A robot's tool cable, 3.5 mm thick, leaves the top of its forearm through a slot 13 mm wide and 45 long, cut lengthwise so that the cable can be threaded by hand. This part closes the slot and holds an M12 cable gland, whose thread is 8 long and whose hexagon is 15 across flats. The gland's axis lies on the slot's centre line, 6.5 from its front end. On both sides the forearm is solid to 20 from the centre line, and its top can be recessed to suit the part's outline. The arm works under dripping bottles and is wiped down. Make 100 a year.

The block has to cover the slot, carry the gland's thread and keep drips out. I make it 36 x 58 mm, so that it laps the slot by 11.5 mm at the sides, 3.5 at the rear and 9.5 at the front, where the gland's nut turns. It sits in a shallow recess with 0.3 mm of play, which keeps it from turning when the cable pulls.

Metal on metal alone wouldn't keep drips out: what gathers in the 0.3 mm gap would creep under the 3.5 mm lap into the slot. So the block is bedded on an unbroken bead of neutral-curing silicone sealant, laid round the slot and inside the two screws, whose holes leave 4.3 mm for it at each side, and the gap is filled flush with the same. To change the cable, one cuts the block free and beds it afresh.

A thickness of 12 mm takes the gland's whole 8 mm of thread and leaves 4 mm below for the cable to straighten. Two M3 screws stand 12.5 mm to each side of the slot's centre line, in solid metal, near the rear end and 30 mm behind the gland, so that a spanner has room. Their heads are sunk 4 mm.

It is milled from 6061-T6 plate in two set-ups. The upper edges are rounded by 2 mm so that the looping cable doesn't chafe, and the block is painted.

The model, in OpenSCAD:

```openscad
/*
Cable block. It closes the slot through which the tool's cable is threaded, and carries its gland.
It is bedded on silicone sealant, round the slot and inside the screws; the gap round it is filled with the same.

x runs across the forearm from the slot's centre line, y forward along it, and z up from the recess's floor.
y = 0 is the wrist's axis, 97.5 ahead of the slot's front end; BLOCK_X and GLAND_X are places along y.
*/

$fn = 96;
eps = 0.01;

CLEAR = 3.4;        // M3
COUNTERBORE = 6;

BLOCK_X = [-146, -88];
BLOCK_HALF = 18;
BLOCK_T = 12;
BLOCK_CORNER = 5;
BLOCK_ROUND = 2;
GLAND_X = -104;
GLAND_M = 12;
BLOCK_SCREWS = [for (x = [-12.5, 12.5]) [x, -134]];


module hole(d, z0, z1) {
    translate([0, 0, z0]) cylinder(d = d, h = z1 - z0);
}


// A counterbored hole for a cap screw whose head bears at head.
module sunk(mouth, head, end) {
    hole(COUNTERBORE, head, mouth + eps);
    hole(CLEAR, end - eps, head + eps);
}


// An upright post with its top edge rounded.
module corner() {
    rotate_extrude()
        hull() {
            square([BLOCK_CORNER, BLOCK_T - BLOCK_ROUND]);
            square([BLOCK_CORNER - BLOCK_ROUND, BLOCK_T]);
            translate([BLOCK_CORNER - BLOCK_ROUND, BLOCK_T - BLOCK_ROUND]) circle(BLOCK_ROUND);
        }
}


module block() {
    hull()
        for (x = [-BLOCK_HALF + BLOCK_CORNER, BLOCK_HALF - BLOCK_CORNER],
             y = [BLOCK_X[0] + BLOCK_CORNER, BLOCK_X[1] - BLOCK_CORNER])
            translate([x, y, 0]) corner();
}


difference() {
    block();
    translate([0, GLAND_X, 0]) hole(GLAND_M, -eps, BLOCK_T + eps);
    for (at = BLOCK_SCREWS)
        translate(at) sunk(BLOCK_T, BLOCK_T - 4, 0);
}
```
